A motor's current, 0.83 A at 7.4 V, reaches a swinging digit through a bronze leaf that slides on a ring. This part holds the left-hand leaf and insulates it from the aluminium cheek beside it.

Take the knuckle axis and the digit's middle plane as datum. The cheek's inner face is 6.8 mm from the middle plane. It has two 2 mm holes, 4.2 and 9 mm behind the axis and 4.1 mm below it. The leaf is 0.2 mm thick; its outer face must lie 5.98 mm from the middle plane. Its root is 4 mm high, with 1 mm holes 7.3 and 10.3 mm behind and 2.9 mm below.

A 0.8 mm lead runs along the floor, 5.9 mm below the axis, and is soldered to the leaf's outer face about 7 mm behind. The steel knuckle rod, 3 mm thick, ends 5 mm from the middle plane. We need 500 a year.

Only 0.82 mm lie between cheek and leaf, so the part is a thin insulating plate. PA12 printed from powder gives it its small pegs without a mould.

Two pegs of 1.8 mm enter the cheek's holes by 0.6 mm and place the plate while its glue sets. On the other face two 0.9 mm pegs pass through the leaf. Their ends are melted into heads 1.5 mm across and 0.25 mm high, which hold the leaf without screws. Heads printed with the plate would not pass the leaf's 1 mm holes, so the model has plain pegs. They stand 0.89 mm out of the plate, enough to pass the leaf and fill the heads. To see the heads formed, set `staked = True`.

The lower edge stops 0.85 mm above the floor and leaves the lead its way. A window from 5.5 to 7.8 mm behind the axis opens the leaf's outer face to the soldering iron.

At the front an ear rises 1.8 mm above the axis, so that nylon also stands beside the end of the steel rod.

The model, in CadQuery:

```python
"""Left carrier, as printed, with plain pegs. To see it after their ends are melted over the leaf, set staked to True."""

import math
import cadquery as cq

BASE_W = 16
BASE_WALL = 1.2
FLOOR = -5.9
PEG_HOLES, PEG_D = ((4.2, -4.1), (9, -4.1)), 2
INSIDE = BASE_W / 2 - BASE_WALL
LUG_X = 4.5
FLANGE_T = 0.5
STRIP = 0.2
LEAF_Z = -2.9
LEAF_END = 11.4
LEAF_RAMP = 4.6
LEAF_ANGLE = 7
LEAF_R = 1
LEAF_PLATE, STAKES, STAKE_D, STAKE_HEAD = (5.1, 4), (7.3, 10.3), 0.9, (1.5, 0.25)  # two staked pegs place and hold the leaf's root
LEAF_RISE = LEAF_RAMP * math.sin(math.radians(LEAF_ANGLE)) + (2 * LEAF_R + STRIP) * (1 - math.cos(math.radians(LEAF_ANGLE)))
RING_X = LUG_X + FLANGE_T
CARRIER_X, EAR_R, EAR_TOP = RING_X + 2 * STRIP + LEAF_RISE, 2.6, 1.8
LEAD_D, SOLDER_WINDOW = 0.8, ((5.5, 7.8), -3.8)  # the lead is soldered to the leaf's outer face and potted under the carrier, 0.8 outside the sweep of the swinging digit's rear end
PRINT_PLAY = 0.2


def at_x(x):
    return cq.Workplane("YZ", origin=(x, 0, 0))


side = -1
staked = False  # plain pegs pass the leaf's holes; heads would not


def patch(u, v, radius):
    """A rounded plate from u[0] to u[1] and from v[0] to v[1], as thick as the carrier."""
    return (
        at_x(side * CARRIER_X)
        .center(sum(u) / 2, sum(v) / 2)
        .rect(u[1] - u[0], v[1] - v[0])
        .extrude(side * (INSIDE - CARRIER_X))
        .edges("|X")
        .fillet(radius)
    )


bottom, pegs, (head_d, head_h) = FLOOR + LEAD_D + 0.05, [(y, LEAF_Z) for y in STAKES], STAKE_HEAD
ear = (
    patch((-EAR_R + 0.4, LEAF_END + 0.3), (bottom, LEAF_Z + LEAF_PLATE[1] / 2 + 0.2), 0.4)
    .union(patch((-EAR_R + 0.4, EAR_R), (bottom, EAR_TOP), 1.4))
    .cut(patch(SOLDER_WINDOW[0], (FLOOR, SOLDER_WINDOW[1]), 0.4))
)
ear = ear.union(at_x(side * INSIDE).pushPoints(PEG_HOLES).circle((PEG_D - PRINT_PLAY) / 2).extrude(side * 0.6))
ear = ear.union(at_x(side * CARRIER_X).pushPoints(pegs).circle(STAKE_D / 2).extrude(-side * STRIP))
ear = ear.union(
    at_x(side * (CARRIER_X - STRIP))
    .pushPoints(pegs)
    .circle((head_d if staked else STAKE_D) / 2)
    .extrude(-side * head_h * (1 if staked else (head_d / STAKE_D) ** 2))
)

result = ear
```
